A soft pouch battery lies loose on a bench beside the clock that it feeds, among tools and curious hands. It needs a holder that shields its underside and edges.

- Battery: 43 x 28 x 7 mm, 22 g, corners rounded to 1.5 mm.
- Its lead, two 1.8 mm cores side by side 2 mm apart, leaves one short end 7 mm off the centre line and 3 mm above the battery's underside. It must not be bent sharply or pinched.
- The battery may not be squeezed, and must come out without tools for inspection.
- Room temperature, dry.
- One holder; it stands on the bench by its own weight.

A pouch cell is harmed by pressure and by sharp points, so the holder is a tray with a loose cap, and doesn't clamp it. The pocket is 43.4 x 28.4 mm, 0.2 mm free on each side, and 9 mm deep, so the battery lies 2 mm below the rim and the holder doesn't press on its top. If it swells, it can only rise.

An open tray 7 mm deep leaves the battery's top bare and level with the rim, and a tool that drops or lies on it can dent or pierce the cell and set it on fire. So a loose PLA cap 1.4 mm thick rests on the rim, 2 mm above the battery. A tool of 0.5 kg lying on its middle bends it by about 0.1 mm; one that falls hard on its point can still crack it, so after such a knock the battery is looked over before use. The cap's skirt is 46.6 x 31.6 mm inside and reaches 3 mm down, which stays 2.1 mm clear of the lead, and it lifts off by hand. The cap is a piece of its own and is asked of its designer: 49.4 x 34.4 x 4.4 mm outside, its corners rounded to 4.6 mm outside and 3.2 mm inside, and its top edge chamfered by 0.5 mm. The battery doesn't go into use in the tray until the cap is there. The cap hides the first 2 mm of swelling, so it must come off for a look at the battery before each charge; beyond that the battery lifts the loose cap and still isn't squeezed.

PLA is stiff enough for 22 g at room temperature, and a tray prints floor down without supports, as its cap does top down. Floor and walls are 1.4 mm, which makes it 46.2 x 31.2 x 10.4 mm outside, and 49.4 x 34.4 x 11.8 mm with the cap on. The pocket's corners follow the battery's 1.5 mm radius, and the rim's outer edge is rounded for the hand.

The lead leaves through a 6 mm wide notch in one end wall, cut from the pocket's floor to the rim. The two cores are 3.8 mm wide together, so they pass straight out without touching, and battery and lead come out as one when the cap is off and the tray is turned over.

The model, in build123d, is of the tray alone:

```python
"""Battery holder."""

from build123d import *

PLAY = 0.2  # free on each side of the battery
BATTERY_SIZE = (43, 28, 7)
HOLDER_WALL = 1.4
HEADROOM = 2  # between battery and the loose cap, a piece of its own

length, width, height = BATTERY_SIZE
depth = height + HEADROOM
with BuildPart() as holder:
    with BuildSketch():
        RectangleRounded(length + 2 * (HOLDER_WALL + PLAY), width + 2 * (HOLDER_WALL + PLAY), 3)
    extrude(amount=depth + HOLDER_WALL)
    fillet(holder.edges().group_by(Axis.Z)[-1], 0.8)
    with BuildSketch(Plane.XY.offset(HOLDER_WALL)):
        RectangleRounded(length + 2 * PLAY, width + 2 * PLAY, 1.5)
        with Locations((-length / 2, width / 4)):
            Rectangle(6, 6)
    extrude(amount=depth, mode=Mode.SUBTRACT)

result = holder.part
```
